This part holds a child's short forearm and carries a prosthetic arm on it; the limb is 48 mm across, 54 mm at the elbow bones, ends 75 mm beyond the elbow axis, and gets a 3 mm liner and a 4 mm end pad. Measured from that axis, which lies 3.5 mm from the limb's centreline toward the crook, the forearm case offers a tapered seat, 58.4 mm wide at 62 mm and 55.6 mm at its flat end at 83 mm, with three M3 inserts on a 13 mm radius, one turned 20° from the inner end of the elbow axis toward the elbow's point, and two square to that one. Cuff struts turn on 5 mm sleeves with 9 mm heads, their inner faces 35.6 mm each side of centre behind 1 mm washers, and must stop at 0° and 120°, bearing about 40 N a side on ledges 21 mm from the axis when straight and meeting the socket's rim with a block on each strut at 120°; a 2 mm lead runs along the inner side and on through a 3 mm slot in the case's wall, and every child needs a new size.

Every limb differs, so the socket is printed in ABS and needs no mould. It lies on its back in the printer, which runs the layers along the ears and their tails.

The bore is 54 mm, the limb plus two liners, and widens to 60 mm between the ears for the elbow bones. Its floor lies 79.6 mm from the axis, which leaves room for limb and pad. The floor is 3.4 mm thick and countersunk, so the screw heads lie under the pad.

The outside tapers into the case with 0.25 mm of clearance all round. The wall there is about 2 mm.

Each ear is 3.2 mm thick between sleeve head and washer. A tail on it meets the strut's ledge when the arm is straight, and a 1.6 mm guard on the inside keeps skin out of that nip. The rim is cut low in the crook so that the elbow can fold, and a notch frees the elbow's point. The lead has a 3 mm groove.

CAD program (build123d, mm):

```python
"""Socket. The origin lies on the limb's centreline, 196 mm from the elbow axis toward the hand; X points to the hand, Y to the crook, and Z along the elbow axis to the outer side."""

import math
from bisect import bisect
from itertools import accumulate
from build123d import *

CUT, KEEP, ADD = Mode.SUBTRACT, Mode.INTERSECT, Mode.ADD
FAR = 90
M3_CLEAR = 3.4
JOINT_PLAY = 0.3
COLLAR_START = -137
BULKHEAD_X = -113
SOCKET_SCREWS = [(13 * math.cos(math.radians(a)), 13 * math.sin(math.radians(a))) for a in (0, 180, 270)]
ELBOW_ROLL = 20
ELBOW_X = -196
ELBOW_Y = 3.5
SOCKET_ROWS = [(-210, 31.5, 33.9, -33.9, 2.4, 2.4), (-185, 32, 34.1, -34.1, 2.4, 2.4), (-166, 31.6, 32.8, -32.8, 2.35, 2.35), (-152, 30.8, 31, -31, 2.1, 2.1), (-141, 29.3, 29.3, -29.3, 2, 2), (-132, 29, 29, -29, 2, 2)]
NOSE_R = 29
NOSE_END_R = 27.6
SOCKET_BORE = 27
SOCKET_END_T = 3.4
SOCKET_FRONT_TRIM = [(-194, 12.8), (-186, 8.5), (-178, 7.5), (-170, 11), (-164, 19), (-160.5, 28), (-158, 38)]
SOCKET_BACK_TRIM = [(-205.3, 1.5), (-204, -10), (-201, -17.5), (-196, -24), (-191, -31), (-188, -38)]
ELBOW_NOTCH = (20, 15)  # room for the point of the elbow: half length and half width
SOCKET_SLIT, SLIT_W = [(-189, -14), (-166, -11)], 1.4
EAR_END_R, EAR_FACE, ELBOW_WASHER_T = 9.5, 34.5, 1
EAR_INSIDE, FLARE_X = 30, (-168, -186)  # the bore widens for the bones of the elbow
STRUT_FACE, GUARD_FACE = EAR_FACE + ELBOW_WASHER_T + 0.1, EAR_INSIDE + 0.1
SLEEVE_BORE = 5.2
SLEEVE_HEAD_D = 9
SLEEVE_SEAT = 31.3
EAR_BOSS_R = EAR_END_R - 0.2
EAR_TAIL, STOP_CORNER = [(-1, 4), (-7, 6), (-14, -5), (-26, -8), (-23, -13), (-12.5, -14.5), (2, -8)], 2.5
EAR_GUARD = [*EAR_TAIL[:2], (-16, 5), (-28, 2), (-30, -5), (-27, -11), *EAR_TAIL[4:]]
GUARD_T = 1.6
LINER_END = -134
LEAD_FLOOR = 28.2
LEAD_SLOT = 3
LEAD_LOOP_XS = (-226, -170)


def polar(r, degrees, centre=(0, 0)):
    return centre[0] + r * math.cos(math.radians(degrees)), centre[1] + r * math.sin(math.radians(degrees))


def smooth(rows, s):
    """The row at s on a curve through rows that never overshoots them; the first number of a row is its place."""
    k = min(max(bisect([r[0] for r in rows], s) - 1, 0), len(rows) - 2)
    rates = [[(v - u) / (b[0] - a[0]) for u, v in zip(a, b)] for a, b in zip(rows, rows[1:])]
    slopes = [rates[0], *([2 * p * q / (p + q) if p * q > 0 else 0 for p, q in zip(a, b)] for a, b in zip(rates, rates[1:])), rates[-1]]
    h = rows[k + 1][0] - rows[k][0]
    t = (s - rows[k][0]) / h
    return [(1 + 2 * t) * (1 - t) ** 2 * a + t * (1 - t) ** 2 * h * p + t * t * (3 - 2 * t) * b + t * t * (t - 1) * h * q for a, b, p, q in zip(rows[k], rows[k + 1], slopes[k], slopes[k + 1])]


def section(x, half, top, bottom, n_top, n_bottom, side, mid, count=24):
    """A closed outline across X; fullness 2 is an ellipse, 4 nearly square."""
    fine = []
    for k in range(721):
        c, s = polar(1, k / 2 - 90)
        n, high = (n_top, top - mid) if s > 0 else (n_bottom, mid - bottom)
        r = (abs(c) ** n + abs(s) ** n) ** (-1 / n)
        fine.append(Vector(x, side + half * r * c, mid + high * r * s))
    run = [0, *accumulate((b - a).length for a, b in zip(fine, fine[1:]))]
    spots = [(bisect(run, s := run[-1] * k / count) - 1, s) for k in range(count)]
    points = [fine[i] + (fine[i + 1] - fine[i]) * ((s - run[i]) / (run[i + 1] - run[i])) for i, s in spots]
    return Wire([Edge.make_spline(points, periodic=True, parameters=list(range(count + 1)))])


def section_at(rows, x, grow):
    """The outline at x of a skin through rows, grown or shrunk all round."""
    rows = [(*r[:6], r[6] if len(r) > 6 else 0, r[7] if len(r) > 7 else (r[2] + r[3]) / 2) for r in rows]
    row, ahead = smooth(rows, x), smooth(rows, x + 0.1)
    for i, way in ((1, 1), (2, 1), (3, -1)):
        row[i] += way * grow * math.hypot(1, (ahead[i] - row[i]) / 0.1)
    return section(*row)


def skin(rows, grow=0.0, count=14):
    """A smooth solid along X through rows."""
    return Solid.make_loft([section_at(rows, rows[0][0] + (rows[-1][0] - rows[0][0]) * k / (count - 1), grow) for k in range(count)])


def brick(xs, ys, zs):
    """A box between two values on each axis."""
    return Solid.make_box(*(abs(b - a) for a, b in (xs, ys, zs)), Plane((min(xs), min(ys), min(zs))))


def block(xs, ys, zs, mode=ADD, at=Location()):
    add(at * brick(xs, ys, zs), mode=mode)


def both(size):
    return -size / 2, size / 2


def round_z(d, zs, x=0, y=0, mode=ADD, at=Location()):
    with Locations(at * Pos(x, y, sum(zs) / 2)):
        Cylinder(d / 2, abs(zs[1] - zs[0]), mode=mode)


def across(outline, ys, mode=ADD, at=Location()):
    """Extrudes an outline drawn in x and z between two values of y."""
    return extrude((at * Plane.XZ.offset(-max(ys)).location) * outline, amount=abs(ys[1] - ys[0]), dir=Plane(at).y_dir * -1, mode=mode)


def upward(outline, zs, mode=ADD):
    """Extrudes an outline drawn in x and y between two heights."""
    return extrude(Pos(0, 0, min(zs)) * outline, amount=abs(zs[1] - zs[0]), dir=(0, 0, 1), mode=mode)


def outline(points):
    """A flat polygon, counter-clockwise."""
    turn = sum(a[0] * b[1] - a[1] * b[0] for a, b in zip(points, [*points[1:], points[0]]))
    return Face(Wire.make_polygon(points if turn > 0 else points[::-1]))


def mirrored(half):
    """A polygon from its half on the +y side."""
    return outline([*half, *((x, -y) for x, y in half[::-1] if y)])


def softened(points, corner):
    """A polygon with round corners."""
    with BuildSketch() as s:
        add(outline(points))
        fillet(s.vertices(), corner)
    return s.sketch


def socket_nose(grow, start):
    return Solid.make_cone(NOSE_R + grow + (NOSE_R - NOSE_END_R) * (COLLAR_START + 3 - start) / (BULKHEAD_X - COLLAR_START - 3), NOSE_END_R + grow, BULKHEAD_X - start, Plane((start, 0, 0), z_dir=(1, 0, 0)))


PIVOT = Pos(ELBOW_X, ELBOW_Y, 0)
SOCKET_FLOOR = BULKHEAD_X - SOCKET_END_T
END_PAD_R = SOCKET_BORE - 3


def side_view(front, back, far):
    """A strut or ear seen along the elbow's axis: its round end, and two edges that run on to x = far."""
    with BuildSketch() as s:
        with BuildLine():
            Spline(*front)
            Spline(*back)
            Line(front[0], back[0])
            Polyline(front[-1], (far, front[-1][1]), (far, back[-1][1]), back[-1])
        make_face()
        with Locations((ELBOW_X, ELBOW_Y)):
            Circle(EAR_END_R)
    return s.sketch


step = COLLAR_START + 3
with BuildPart() as socket:
    add(skin(SOCKET_ROWS, count=10))
    upward(side_view(SOCKET_FRONT_TRIM, SOCKET_BACK_TRIM, step), both(FAR), KEEP)
    with BuildSketch(mode=Mode.PRIVATE) as notch:
        with Locations((ELBOW_X, 0)):
            Ellipse(*ELBOW_NOTCH)
    across(notch.sketch, (0, -FAR), CUT)
    add(socket_nose(-0.05, step))
    round_z(2 * EAR_BOSS_R, both(2 * EAR_FACE), at=PIVOT)
    revolve(outline([(ELBOW_X - 20, 0), (ELBOW_X - 20, SOCKET_BORE), (LINER_END, SOCKET_BORE), (SOCKET_FLOOR - 2, END_PAD_R + 1.8), (SOCKET_FLOOR, END_PAD_R + 0.2), (SOCKET_FLOOR, 0)]), Axis.X, mode=CUT)
    flare = ((FLARE_X[0], SOCKET_BORE - 0.5), (FLARE_X[1], EAR_INSIDE), (ELBOW_X - 20, EAR_INSIDE))
    add(Solid.make_loft([section(x, SOCKET_BORE - 0.5, half, -half, 2.1, 2.1, 0, 0) for x, half in flare], ruled=True), mode=CUT)
    across(mirrored([(FLARE_X[0], END_PAD_R - 2), *((x, half - JOINT_PLAY) for x, half in flare[1:])]), (0, FAR), CUT)  # the ears stand straight, and don't close in over the bone
    for side in (1, -1):
        upward(PIVOT * softened(EAR_GUARD, STOP_CORNER), (side * GUARD_FACE, side * (GUARD_FACE + GUARD_T)))
        upward(PIVOT * softened(EAR_TAIL, STOP_CORNER / 2), (side * GUARD_FACE, side * (STRUT_FACE - JOINT_PLAY)))
        round_z(2 * EAR_END_R + 1, (side * EAR_FACE, side * FAR), mode=CUT, at=PIVOT)
    round_z(SLEEVE_BORE, both(FAR), mode=CUT, at=PIVOT)
    round_z(SLEEVE_HEAD_D + 0.4, both(2 * SLEEVE_SEAT), mode=CUT, at=PIVOT)
    block((LEAD_LOOP_XS[1], BULKHEAD_X), both(LEAD_SLOT), (-LEAD_FLOOR, -FAR), CUT)  # the electrode lead is bedded here with silicone
    with BuildSketch() as slit:
        SlotCenterPoint([(a + b) / 2 for a, b in zip(*SOCKET_SLIT)], SOCKET_SLIT[0], SLIT_W)
    upward(slit.sketch, (0, FAR), CUT)
    with Locations(*(Rot(-ELBOW_ROLL, 0, 0) * Pos(SOCKET_FLOOR, y, z) * Rot(0, -90, 0) for y, z in SOCKET_SCREWS)):
        CounterSinkHole(M3_CLEAR / 2, 3.45, SOCKET_END_T + 1, 90)

result = socket.part
```
